A driverless warehouse truck needs a strong wall round the base of its body. Measure x forward from the rear face, y from the centre line, z from the floor.

1. Follow the cover standing on it: 450 wide at the rear, slanting out to 850 at x 115, then straight to a cross plate at x 620. Outside corners have a 32 radius.
2. Close the height from z 80 to 320.
3. On the left, leave a battery doorway from x 452 forward and z 135 up. Its sill takes two 6 mm door pegs, 8 deep, at x 485 and 590, y 420.
4. Hold a bumper by M6 screws at z 110: x 230 and 560 on each side, y ±150 at the rear. Let in the 4 mm lead of its pressure-sensitive edge on the left, at x 170, z 110.
5. On each slant pass four M6 scanner screws, 44 × 34 apart, centred 150 from the rear corner at z 152.
6. On the right hold a charging plate at x 535, z 275 by M6 screws 140 apart, with a cable way.
7. Survive knocks. 100 a year.

The wall has to follow five straight faces, carry threads and join a welded frame. One strip of 10 mm S355, laser-cut flat and bent four times, does this without a seam at the corners. The inside bend radius is 22 mm, which gives the cover's 32 mm outside.

The thickness comes from the small features. M6 screws get 10 mm of thread straight in the wall, so the bumper and charging plate need no nuts behind it. The door pegs stand in 7 mm holes drilled down into the sill's edge, which leaves 1.5 mm of steel on each side.

The doorway is cut down to z 135, leaving a sill 55 mm high that still ties the wall to the cross plate. The scanner screws pass through 6.6 mm holes, and a 40 mm hole behind the charging plate lets its cables in. An 8 mm hole does the same for the bumper's lead.

The part in FreeCAD (millimetres):

```python
"""Skirt."""

import math
import FreeCAD as App
import Part
from FreeCAD import Vector

BODY_HALF, REAR_HALF, FACET_X, CORNER_R = 425, 225, 115, 32
SKIRT_T = 10
SKIRT_Z = 80
DECK_Z = 320
COVER_T, COVER_X, COVER_TOP = 2, 450, 745
BULKHEAD_X = 620
BULKHEAD_T = 20
FRONT_X = BULKHEAD_X + BULKHEAD_T
PEG_D = 6
PEG_Y, SIDE_WALL_X = BODY_HALF - COVER_T - PEG_D / 2, COVER_X + 2
SILL_Z = 135
DOOR_R = 8
DOOR_PEG_X = (485, 590)
DOOR_PEG_IN = 8
FACET_ANGLE = math.degrees(math.atan2(FACET_X, BODY_HALF - REAR_HALF))
SCANNER_ALONG, SCANNER_SCREW_Z, SCANNER_PITCH = 150, 152, (44, 34)
BRUSH_X, BRUSH_Z, BRUSH_PITCH = 535, 275, 140
BUMPER_Z = 110
BUMPER_SCREW_X, BUMPER_SCREW_Y = (230, 560), 150
EDGE_LEAD_X = 170
CLEAR = {3: 3.4, 4: 4.5, 5: 5.5, 6: 6.6, 8: 9, 10: 11, 12: 13.5, 16: 17.5}
SIDES = (1, -1)  # left, right
BACK = Vector(-1, 0, 0)
UP = Vector(0, 0, 1)


def rearward(x, y, z):
    return Vector(x, y, z), BACK


def outward(side, x, y, z):
    """A point on a side of the body, and the way from the centre line."""
    return Vector(x, side * y, z), Vector(0, side, 0)


def on_facet(side, along, z):
    """A point on a slanted rear facet of the body, and the way out of it."""
    s, c = math.sin(math.radians(FACET_ANGLE)), math.cos(math.radians(FACET_ANGLE))
    return Vector(along * s, side * (REAR_HALF + along * c), z), Vector(-c, side * s, 0)


def four(a, b, x=0.0, y=0.0):
    return [(x + i * a / 2, y + j * b / 2) for i in SIDES for j in SIDES]


def two(a, x=0.0, y=0.0):
    return [(x + i * a / 2, y) for i in SIDES]


EDGE_LEAD = outward(1, EDGE_LEAD_X, BODY_HALF, BUMPER_Z)
BUMPER_SCREWS = [outward(s, x, BODY_HALF, BUMPER_Z) for s in SIDES for x in BUMPER_SCREW_X] + [rearward(0, s * BUMPER_SCREW_Y, BUMPER_Z) for s in SIDES]


def about_x(*half):
    return [*half, *((x, -y) for x, y in reversed(half))]


def inset(points, t):
    """An open line moved t to its left."""
    normals = [Vector(a[1] - b[1], b[0] - a[0], 0).normalize() for a, b in zip(points, points[1:])]
    moves = [(m + n) * (t / (1 + m.dot(n))) for m, n in zip([normals[0], *normals], [*normals, normals[-1]])]
    return [(x + move.x, y + move.y) for (x, y), move in zip(points, moves)]


def body_line(front):
    """The body in plan, from its left side round the rear to its right."""
    return about_x((front, BODY_HALF), (FACET_X, BODY_HALF), (0, REAR_HALF))


def block(points, r):
    """The full height of the skirt inside a line, its corners behind the bulkhead rounded."""
    corners = [Vector(x, y, SKIRT_Z) for x, y in points]
    solid = Part.Face(Part.makePolygon(corners + corners[:1])).extrude(UP * (DECK_Z - SKIRT_Z))
    edges = [e for e in solid.Edges if e.BoundBox.ZLength > 1 and e.CenterOfMass.x < BULKHEAD_X - 1]
    return solid.makeFillet(r, edges)


def bore(d, depth, *places):
    """Cutters for a hole into the face at each place."""
    return [Part.makeCylinder(d / 2, depth + 1, point - way * depth, way) for point, way in places]


line = body_line(BULKHEAD_X)
part = block(line, CORNER_R).cut(block(inset(line, SKIRT_T), CORNER_R - SKIRT_T))

holes = bore(6, SKIRT_T + 1, *BUMPER_SCREWS)
holes += bore(CLEAR[6], SKIRT_T + 1, *(on_facet(s, *p) for s in SIDES for p in four(*SCANNER_PITCH, SCANNER_ALONG, SCANNER_SCREW_Z)))
holes += bore(6, SKIRT_T + 1, *(outward(-1, x, BODY_HALF, z) for x, z in two(BRUSH_PITCH, BRUSH_X, BRUSH_Z)))
holes += bore(40, SKIRT_T + 1, outward(-1, BRUSH_X, BODY_HALF, BRUSH_Z))
holes += bore(8, SKIRT_T + 1, EDGE_LEAD)
part = part.cut(holes)

door = Part.makeBox(FRONT_X - SIDE_WALL_X, SKIRT_T, COVER_TOP - SILL_Z, Vector(SIDE_WALL_X, BODY_HALF - SKIRT_T, SILL_Z))
door = door.makeFillet(DOOR_R, [e for e in door.Edges if e.BoundBox.YLength > SKIRT_T / 2])
part = part.cut(door)
part = part.cut(bore(PEG_D + 1, DOOR_PEG_IN + 3, *((Vector(x, PEG_Y, SILL_Z), UP) for x in DOOR_PEG_X)))

result = part.removeSplitter()
Part.show(result)
```
